- Outermost 79 mm of a survey drone's right wing, and the seat of its tip plate.
- Datum: x right from the aircraft's centreline, y forward, z up from the ground.
- Inboard it meets a nylon wing shell at x 419, where the chord runs from y 117 to y -78. A spigot reaches 8 mm into it, 0.9 mm under the outside. The surfaces must be flush.
- Outboard it ends at x 498, where the chord runs from y 52 to y -95. The section is flat below.
- Tip plate: 1.5 mm thick, held by two M2.5 screws at z 36, y 26 and y -29. It is replaced after hard landings.
- A moving elevon ends just inboard of the seam. Its bay must be closed there.
- Air load at 5 g: about 4 N.
- Sun, 0 to 40 °C.
- 60 a year for this side.

With 4 N acting some 40 mm out, the seam carries only about 0.15 N·m. The skin can take that alone, so there is no spar here.

PA12 matches the wing shell, so both grow alike in the sun and the bonded seam is not strained. Sintering gives a closed 0.8 mm skin with its rib in one piece and no mould.

The end rib is 1.2 mm thick. Three holes in it save weight and let the powder out. Two bosses, 7 mm across and 4 mm deep, take heat-set M2.5 inserts, because the plate's screws will be undone many times and threads in nylon would wear.

At the seam a thin wall closes the end of the elevon's bay. The rest of that end is open to receive the spigot. The shell is sintered standing on its end rib, then filled and painted with the wing.

The part in CadQuery (millimetres):

```python
"""Right tip shell."""

import math
import cadquery as cq

CHORD_Z = 34  # the plane through the leading and trailing edges; the skids stand on z = 0
JOINT_X, TIP_X = 139, 498
ROOT_LE, ROOT_TE, TIP_LE, TIP_TE = 348, -18, 52, -95
UP, DOWN = 1, -1
WING_TOP = [(0, 0), (0.15, 12.8), (0.3, 24.3), (0.45, 32.5), (0.6, 32.5), (0.75, 23.5), (0.9, 9), (1, 0)]
TIP_DEPTH = 0.35  # as a share of the section at the joint
UNDER_SLOPE, FLAT_FROM, CHIN = 0.04, 0.5, 2.2  # the underside is flat behind this station, and curves up by this power ahead of it
STATIONS = [math.sin(math.pi / 2 * k / 36) for k in range(31)] + [0.975, 0.987, 1]
SKIN, WEB, WALL = 0.8, 0.8, 1.2
ROOT_CAP = 1.5
BOND = 0.1
LINING = SKIN + BOND  # what is bonded under a skin lies this far under the outside
EDGE = SKIN + BOND / 2  # half the trailing edge
WINDOW_RIM = 3  # left round a lightening hole; the powder leaves by these holes
ELEVON_OUT, ELEVON_GAP = 418, 1
ELEVON_CHORD = 33.5
HINGE_GAP = 0.8
COVE = 41
SHELL_X = JOINT_X + BOND + ROOT_CAP + BOND  # the yellow root cap lies between body and shell
TIP_SEAM = ELEVON_OUT + ELEVON_GAP  # the wing is parted here to fit the powder bed; the seam is bonded, filled and painted over
TIP_BOSS, TIP_WINDOWS = (7, 4), [(-52, -35), (-23, -3), (0, 20)]
TIP_SCREWS = (26, -29)
TIP_SCREW_Z = 36


def smooth(rows):
    """The cubic spline through rows (u, v)."""
    u, v = zip(*rows)
    h = [b - a for a, b in zip(u, u[1:])]
    d = [(b - a) / w for a, b, w in zip(v, v[1:], h)]
    system = [(0, 2, 1, 3 * d[0])]
    system += [(h[i], 2 * (h[i - 1] + h[i]), h[i - 1], 3 * (h[i] * d[i - 1] + h[i - 1] * d[i])) for i in range(1, len(h))]
    system += [(1, 2, 0, 3 * d[-1])]
    upper, slope = [0], [0]
    for a, b, c, r in system:
        pivot = b - a * upper[-1]
        upper, slope = upper + [c / pivot], slope + [(r - a * slope[-1]) / pivot]
    for i in range(len(u) - 1, 0, -1):
        slope[i] -= upper[i] * slope[i + 1]

    def value(at):
        i = min(max(sum(knot <= at for knot in u) - 1, 0), len(h) - 1)
        t = (at - u[i]) / h[i]
        return (1 - t) ** 2 * ((1 + 2 * t) * v[i] + t * h[i] * slope[i + 1]) + t * t * ((3 - 2 * t) * v[i + 1] + (t - 1) * h[i] * slope[i + 2])
    return value


PANEL_SPAN = TIP_X - JOINT_X
LE_SLOPE, TE_SLOPE = (TIP_LE - ROOT_LE) / PANEL_SPAN, (TIP_TE - ROOT_TE) / PANEL_SPAN
HINGE_SWEEP = math.degrees(math.atan(-TE_SLOPE))
wing_top = smooth(WING_TOP)


def wing(x, s, side):
    """A point on the outside of the wing panel."""
    out = x - JOINT_X
    le, te = ROOT_LE + LE_SLOPE * out, ROOT_TE + TE_SLOPE * out
    y = le + (te - le) * s * s
    if side == UP:
        return x, y, CHORD_Z + (1 + (TIP_DEPTH - 1) * out / PANEL_SPAN) * wing_top(s) + EDGE * s * s
    return x, y, CHORD_Z - (UNDER_SLOPE * (y - te) + EDGE) * (1 - max(1 - s / FLAT_FROM, 0) ** CHIN)


def normal(x, s, side, step=1e-4):
    along = cq.Vector(wing(x, s + step, side)) - cq.Vector(wing(x, s - step, side))
    across = cq.Vector(wing(x + step, s, side)) - cq.Vector(wing(x, s, side))
    return along.cross(across).normalized() * side


def under(x, s, side, depth):
    """The point of the section at x that lies depth under the outside."""
    out = normal(x, s, side)
    way = cq.Vector(0, out.y * (s < 1), out.z * (s > 0))
    return cq.Vector(wing(x, s, side)) - way * (depth / way.Length ** 2)


def station(x, y):
    front, back = wing(x, 0, UP)[1], wing(x, 1, UP)[1]
    return math.sqrt(min(max((front - y) / (front - back), 0), 1))


def height(x, y, side, depth=LINING):
    """The z at which the plumb line through x, y lies depth under the outside."""
    aim = y
    for _ in range(4):
        point = under(x, station(x, aim), side, depth)
        aim += y - point.y
    return point.z


def section(x, side, depth, stations):
    return cq.Edge.makeSpline([under(x, s, side, depth) for s in stations], parameters=list(stations))


def hull(depth):
    """All that lies more than depth under the outside of the right wing."""
    wires = []
    for x in (SHELL_X, TIP_X):
        top, chin = (section(x, side, depth, STATIONS[:-1] if depth else STATIONS) for side in (UP, DOWN))
        wires.append(cq.Wire.assembleEdges([top, cq.Edge.makeLine(top.endPoint(), chin.endPoint()), chin]))
    return cq.Workplane(obj=cq.Solid.makeLoft(wires, True))


def trailing_edge(x):
    return ROOT_TE + TE_SLOPE * (x - JOINT_X)


def hinge_line(x):
    return trailing_edge(x) + ELEVON_CHORD / math.cos(math.radians(HINGE_SWEEP))


def on_panel(x, y):
    """A point on the flat underside of the wing."""
    return cq.Vector(x, y, CHORD_Z - EDGE - UNDER_SLOPE * (y - trailing_edge(x)))


def slab(start, thickness):
    """A slice across the whole wing, outboard from x = start."""
    return cq.Workplane("YZ", origin=(start, 0, 0)).rect(600, 600).extrude(thickness)


OUTBOARD = cq.Vector(1, TE_SLOPE, 0).normalized()  # the hinge is parallel to the trailing edge
HINGE_UP = normal(TIP_SEAM, 0.8, DOWN) * -1


def elevon_bay_end():
    """The wall that closes the outboard end of the elevon's notch and cove."""
    lean, rise = math.cos(math.radians(90 - COVE)), math.sin(math.radians(90 - COVE))
    foot = HINGE_GAP / 2 + WEB / rise
    plane = cq.Plane(on_panel(TIP_SEAM, hinge_line(TIP_SEAM)), HINGE_UP.cross(OUTBOARD), OUTBOARD)
    return (
        cq.Workplane(plane)
        .polyline([(-60, -3), (foot - 3 * lean / rise, -3), (foot + 12 * lean / rise, 12), (-60, 12)])
        .close()
        .extrude(30, both=True)
        .intersect(slab(TIP_SEAM - WEB, 2 * WEB))
    )


def tip_seats(d):
    """Cylinders inward from the tip, at its screws."""
    return (
        cq.Workplane("YZ", origin=(TIP_X, 0, 0))
        .pushPoints([(y, TIP_SCREW_Z) for y in TIP_SCREWS])
        .circle(d / 2)
        .extrude(-TIP_BOSS[1])
    )


def tip_window(a, b):
    """A lightening hole through the end rib, from y = a to b."""
    low = [height(TIP_X, y, DOWN) + WINDOW_RIM for y in (a, b)]
    high = [height(TIP_X, y, UP) - WINDOW_RIM for y in (a, b)]
    window = (
        cq.Workplane("YZ", origin=(TIP_X - 2 * WALL, 0, 0))
        .polyline([(a, low[0]), (b, low[1]), (b, high[1]), (a, high[0])])
        .close()
        .extrude(4 * WALL)
    )
    for end, bottom, top in zip(("<Y", ">Y"), low, high):
        radius = min(4, math.floor(0.8 * (top - bottom)) / 2)
        if radius:
            window = window.edges("|X").edges(end).fillet(radius)
    return window


def wing_tip():
    """Its end rib takes the tip plate's inserts."""
    room = (
        hull(SKIN)
        .cut(slab(TIP_X - WALL, 2 * WALL))
        .cut(tip_seats(TIP_BOSS[0]))
        .cut(elevon_bay_end())
    )
    shell = hull(0).intersect(slab(TIP_SEAM + BOND, 100)).cut(room)
    for a, b in TIP_WINDOWS:
        shell = shell.cut(tip_window(a, b))
    return shell.cut(tip_seats(3.5))  # M2.5 heat-set insert


result = wing_tip()
```
